Design the housing of a screw-in relief valve that protects a tractor's brake accumulator. It opens at 35 bar, adjustable up to 38 and no further. Depths are from the manifold's 22 mm spot face.

- Cavity: M14x1.5 with O-ring recess; 12.5 mm bore to 23 mm; 11.5 mm bore to 30 mm, with pressure at its end. The drain opens at 20.5 mm.
- Valve seat: 7.62 mm diameter, from 29 to 24 mm.
- Poppet: 5 mm neck, then a 7.04 mm guide from 19.5 to 15.5 mm; lifts 2 mm.
- Spring: 5.9 mm outside.
- Sealed follower: 6.3 mm diameter, from 2.5 mm deep to 3.5 mm outside; moves 0.5 mm in, 1.5 mm out. Its O-ring measures 6.7 mm uncompressed.
- The follower's 3 mm rod meets an M6 screw 8 mm outside. A lock nut holds the screw.
- Flow 15 L/min; pressure up to 50 bar; oil -20 to 100 °C.
- 3,000 a year.

**Loading from the nose.** Follower, spring and poppet enter from the pressure end, and the pressed seat shuts them in. Oil pushes the seat home, and the cavity's floor is too close to let it out.

**Stepped bore.** It is 7.14 mm past the outlet holes, so the follower's 6.7 mm O-ring passes them unsqueezed. A taper then leads it into 6.35 mm, where it seals.

**Outlets.** A 3 mm cross hole at the poppet's neck gives two openings to the drain. A 2 mm one vents the spring space, so no pressure builds up behind the poppet.

**Adjustment limit.** A 2 mm floor separates follower and screw; only the 3 mm rod passes. The screw lands on it after 0.5 mm, which caps the setting. The follower cannot escape if the screw is removed.

**Nose.** An O-ring groove keeps inlet and drain apart.

Pressure pushes with 5 MPa x 104 mm² = 520 N. At the 3 mm holes that is 520 / 36 = 14 MPa, easy for free-cutting steel, turned, with a milled 17 mm hexagon and zinc plating.

The model, in CadQuery:

```python
"""Relief body."""

from math import cos, tan, radians
import cadquery as cq

STUD = 11
NECK = 3
NECK_UNDER = 2.3
LEAD = tan(radians(60))  # a 30 degree lead-in, by its radius
PLAY = 0.05
COLLAR = 1
RELIEF_D, RELIEF_HEAD, RELIEF_AF, ADJUSTER_D = 19, 15.5, 17, 6
RELIEF_THREAD, RELIEF_SHANK, RELIEF_NOSE_D, RELIEF_NOSE, RELIEF_LENGTH = 14, 10.5, 11.5, 6, 29
RELIEF_BORE, FOLLOWER_BORE, RELIEF_ROOF, RELIEF_HOLES = 7.14, 6.35, 5.5, ((3, -21.5), (2, -13))  # bores of 9/32 and 1/4 inch
TAPER_FROM, TAPER_TO = 18, 20  # leads the follower's O-ring from the wide bore into the narrow one
SCREW_FLOOR = 7.5
UNDERCUT_D = 6.2
UNDERCUT = 2
PUSH_HOLE = 3.2
NOSE_RING, NOSE_GROOVE, NOSE_MOUTH = (10, 1), 1.5, 8
RELIEF_SEAT_D = 7.6
RELIEF_SEAT = 5


def section(*points):
    """Half the section of a round piece, from (diameter, z) points."""
    return cq.Workplane("XZ").polyline([(d / 2, z) for d, z in points]).close()


def turned(*points):
    return section(*points).revolve(360, (0, 0, 0), (0, 1, 0))


def band(root, z0, z1, outside=50):
    return turned((root, z0), (outside, z0), (outside, z1), (root, z1))


def stud(d, length=STUD):
    """A threaded stud under z = 0, from its tip to its O-ring neck."""
    return [(d - 2, -length), (d, 1 - length), (d, -NECK), (d - NECK_UNDER, -NECK), (d - NECK_UNDER, 0)]


def round_hexagon(af, z):
    return cq.Workplane("XY").workplane(offset=z).circle(af).polygon(6, af / cos(radians(30)))


nose, tip = RELIEF_NOSE_D - PLAY, -RELIEF_LENGTH
body = turned((PUSH_HOLE, tip), (nose - 1, tip), (nose, tip + 0.8), (nose, tip + RELIEF_NOSE), (RELIEF_SHANK, tip + RELIEF_NOSE),
              (RELIEF_SHANK, -STUD), *stud(RELIEF_THREAD), (RELIEF_D, 0), (RELIEF_D, RELIEF_HEAD - 0.8),
              (RELIEF_AF - 0.5, RELIEF_HEAD), (ADJUSTER_D, RELIEF_HEAD), (ADJUSTER_D, SCREW_FLOOR), (PUSH_HOLE, SCREW_FLOOR))
body = body.cut(band(0, SCREW_FLOOR, SCREW_FLOOR + UNDERCUT, UNDERCUT_D))
body = body.cut(round_hexagon(RELIEF_AF, COLLAR).extrude(RELIEF_HEAD))
body = body.cut(band(NOSE_RING[0], tip + (RELIEF_NOSE - NOSE_GROOVE) / 2, tip + (RELIEF_NOSE + NOSE_GROOVE) / 2))

# the stepped bore, from the mouth in the nose up to the roof
drilled = round(4 * FOLLOWER_BORE - 1) / 4
bore = turned((0, tip), (NOSE_MOUTH, tip), (RELIEF_SEAT_D, tip + LEAD * (NOSE_MOUTH - RELIEF_SEAT_D) / 2),
              (RELIEF_SEAT_D, tip + RELIEF_SEAT), (RELIEF_BORE, tip + RELIEF_SEAT),
              (RELIEF_BORE, tip + TAPER_FROM), (FOLLOWER_BORE, tip + TAPER_TO),
              (FOLLOWER_BORE, RELIEF_ROOF - 0.5), (drilled, RELIEF_ROOF - 0.5), (drilled, RELIEF_ROOF), (0, RELIEF_ROOF))
body = body.cut(bore)

for d, z in RELIEF_HOLES:
    body = body.cut(cq.Workplane("XZ").center(0, z).circle(d / 2).extrude(RELIEF_D, both=True))

result = body
```
